This is the outer body of an electric gripper, 600 a year, which joins its jaw block to a wrist plate and encloses drive and electronics indoors. Measured from the middle of its foot, the jaw block sits at z = 78.5, with an outline of 70 x 54 and R19 corners, M3 threads at (±24, ±9) and 3 mm dowels at x = ±26; its drive hangs down inside, 44 across to z = 29 and narrower below, above a 58 mm circuit board at z = 10.4 and a 59.6 cover at z = 6.2. The 75 mm wrist plate below carries a round 45° dovetail centred at x = 2.5, 59.6 across at z = 5 and 5.7 high, with a 3.05 clocking slot near x = -34; the body must be slid on and locked from the -x side against 4.3 N m, and an M12 x 1.5 cable gland with a 14.5 collar enters there at z = 12.

The body has to pass over the hanging drive and still be screwed to the block above. It ends in a 6 mm deck with a 45 opening, 0.5 clear of the drive all round, and the screws go up through the deck from inside.

At this volume it is cut from 6061 bar: foot and bores on the lathe, the rest on the mill. The foot is round, 75 across, with a 60 bore for board and cover. Above, it is flattened to the block's outline, with a 59 x 49 pocket that leaves walls of 5.5 and 2.5, or 2.2 behind the label recess. The foot stays upright to about z = 21, so the gland's 15 mm spot face finds a full seat.

A 45° undercut about x = 2.5 catches the dovetail on the +x side. Two M4 threads, 16° either side of -x at z = 3, take cone-point screws that wedge it tight. A pressed dowel at x = -34 enters the plate's slot.

The model, in build123d:

```python
"""Housing. Origin on the axis, level with the base plate's top."""

import math
from build123d import *

CLEAR = {2: 2.4, 2.5: 2.9, 3: 3.4, 6: 6.6}
DRILL_POINT = 140
REAM_ROOM = 0.7
EDGE = 0.3  # broken edges and small lead-ins
LEAD_IN = 0.5
FOOT_D = 75
BODY_L, BODY_W, BODY_R = 70, 54, 19
WRIST_Z = 4  # the wrist plate's underside; names in _Z are heights from 4 below it, and the part's z = 0 lies at FOOT_Z
PLATE_T = 4.5
FOOT_Z = WRIST_Z + PLATE_T
SHOULDER_Z, SHOULDER_ANGLE, BLEND_R = 31.5, 30, 8
HEAD_Z = 87
LABEL_L, LABEL_H, LABEL_R, LABEL_DEPTH, LABEL_Z = 31, 18, 3, 0.3, 65.5
GLAND_Z = 20.5
GLAND_THREAD = 12
GLAND_SEAT_D = 15
GLAND_SEAT_X = 36.7
BORE_D, BORE_Z = 60, 32
POCKET_L, POCKET_W, POCKET_R = 59, 49, 23
DECK_T, DECK_HOLE_D = 6, 45
HEAD_SCREW_X, HEAD_SCREW_Y, HEAD_DOWEL_X = 24, 9, 26
DOWEL_D = 3
DOWEL_SLIP = 0.05
DOWEL_GRIP = 0.02
DOVETAIL_D, DOVETAIL_X, DOVETAIL_H, DOVETAIL_LAND, DOVETAIL_ROOM = 59.6, 2.5, 5, 0.7, 0.3
BASE_SCREW_D = 4
BASE_SCREW_L = 10
BASE_SCREW_ANGLE = 16
BASE_SCREW_Z = FOOT_Z + DOVETAIL_H - BASE_SCREW_D / 2
FOOT_DOWEL_X = -34
FOOT_DOWEL_IN = 3.5


def polar(r, *angles):
    return [(r * math.cos(math.radians(a)), r * math.sin(math.radians(a))) for a in angles]


BASE_ANGLES = (180 - BASE_SCREW_ANGLE, 180 + BASE_SCREW_ANGLE)
FOOT_DOWELS = [(FOOT_DOWEL_X, 0)]
HEAD_SCREWS = [(i * HEAD_SCREW_X, j * HEAD_SCREW_Y) for i, j in ((1, 1), (-1, 1), (-1, -1), (1, -1))]
HEAD_DOWELS = polar(HEAD_DOWEL_X, 0, 180)
UP = (Align.CENTER, Align.CENTER, Align.MIN)
DOWN = (Align.CENTER, Align.CENTER, Align.MAX)
CUT = Mode.SUBTRACT


def point_length(d):
    return d / 2 / math.tan(math.radians(DRILL_POINT / 2))


def pilot_drill(d):
    """The stock drill ahead of a reamer."""
    return round(d - 0.2, 1)


def turned(*points):
    """A solid of revolution about z through (radius, z) points."""
    with BuildPart() as solid:
        with BuildSketch(Plane.XZ):
            with BuildLine():
                Polyline(*points, close=True)
            make_face()
        revolve(axis=Axis.Z)
    return solid.part


def blind_hole(d, depth, drill, drilled):
    """A hole down from z = 0: d across to depth, then the drill's own diameter and its point."""
    return turned((0, 0), (d / 2, 0), (d / 2, -depth), (drill / 2, -depth), (drill / 2, -drilled), (0, -drilled - point_length(drill)))


def reamed_hole(d, depth):
    return blind_hole(d, depth, pilot_drill(d), depth + REAM_ROOM)


def from_below(z, spots):
    """Places on a face at height z that looks down."""
    return [Pos(x, y, z) * Rot(180, 0, 0) for x, y in spots]


def from_above(z, spots):
    return [Pos(x, y, z) for x, y in spots]


def rims(part, d, z):
    """The circular edges of diameter d at height z."""
    return [e for e in part.edges().filter_by(GeomType.CIRCLE) if abs(2 * e.radius - d) < 0.01 and abs(e.arc_center.Z - z) < 0.01]


def corner(sketch, x, y):
    return sketch.vertices().sort_by_distance((x, y, 0))[0]


DOVETAIL_ROOT_R = DOVETAIL_D / 2 - DOVETAIL_H
DOVETAIL_TOP = DOVETAIL_H + DOVETAIL_LAND


def base_screw_places(z):
    """On the dovetail's rim, level with the screws and facing out."""
    return [Pos(DOVETAIL_X, 0, z) * Rot(0, 0, angle) * Pos(DOVETAIL_D / 2, 0, 0) * Rot(0, 90, 0) for angle in BASE_ANGLES]


top, shoulder, ceiling = HEAD_Z - FOOT_Z, SHOULDER_Z - FOOT_Z, DOVETAIL_TOP + DOVETAIL_ROOM
cone_r = BODY_W / 2 - 3
cone_top = shoulder + (FOOT_D / 2 - cone_r) / math.tan(math.radians(SHOULDER_ANGLE))
with BuildPart() as housing:
    # round foot with its shoulder, and the flattened body blended into it
    with BuildSketch(Plane.XZ) as foot:
        Polygon((0, 0), (FOOT_D / 2, 0), (FOOT_D / 2, shoulder), (cone_r, cone_top), (0, cone_top), align=None)
        fillet(corner(foot, FOOT_D / 2, shoulder), BLEND_R)
    revolve(axis=Axis.Z)
    with BuildSketch():
        RectangleRounded(BODY_L, BODY_W, BODY_R)
    extrude(amount=top)
    walls = [f for f in housing.faces() if f.bounding_box().min.Z < cone_top < f.center().Z]
    fillet([e for f in walls for e in f.edges() if e.bounding_box().max.Z < cone_top], BLEND_R)
    with BuildSketch(Plane.XZ.offset(BODY_W / 2)):
        with Locations((0, LABEL_Z - FOOT_Z)):
            RectangleRounded(LABEL_L, LABEL_H, LABEL_R)
    extrude(amount=-LABEL_DEPTH, mode=CUT)
    # board room, drive pocket and the opening in the deck
    for d, depth in ((BORE_D, BORE_Z - FOOT_Z), (DECK_HOLE_D, top)):
        Cylinder(d / 2, depth, align=UP, mode=CUT)
    with BuildSketch():
        RectangleRounded(POCKET_L, POCKET_W, POCKET_R)
    extrude(amount=top - DECK_T, mode=CUT)
    chamfer(rims(housing, FOOT_D, 0), EDGE)
    chamfer(rims(housing, BORE_D, 0) + rims(housing, DECK_HOLE_D, top), LEAD_IN)
    with Locations(from_above(top, HEAD_SCREWS)):
        Cylinder(CLEAR[3] / 2, DECK_T, align=DOWN, mode=CUT)
    with Locations(from_above(top, HEAD_DOWELS)):
        Cylinder((DOWEL_D + DOWEL_SLIP) / 2, DECK_T, align=DOWN, mode=CUT)
    # undercut, screws and dowel of the dovetail
    with Locations((DOVETAIL_X, 0)):
        Cone(DOVETAIL_ROOT_R, DOVETAIL_ROOT_R + ceiling, ceiling, align=UP, mode=CUT)
    with Locations(base_screw_places(BASE_SCREW_Z - FOOT_Z)):
        Cylinder(BASE_SCREW_D / 2, 2 * BASE_SCREW_L, align=UP, mode=CUT)
    with Locations(from_below(0, FOOT_DOWELS)):
        add(reamed_hole(DOWEL_D - DOWEL_GRIP, FOOT_DOWEL_IN), mode=CUT)
    with Locations(Pos(-GLAND_SEAT_X, 0, GLAND_Z - FOOT_Z) * Rot(0, -90, 0)):
        Cylinder(GLAND_SEAT_D / 2, 2, align=UP, mode=CUT)
        Cylinder(GLAND_THREAD / 2, 10, align=DOWN, mode=CUT)

result = housing.part
```
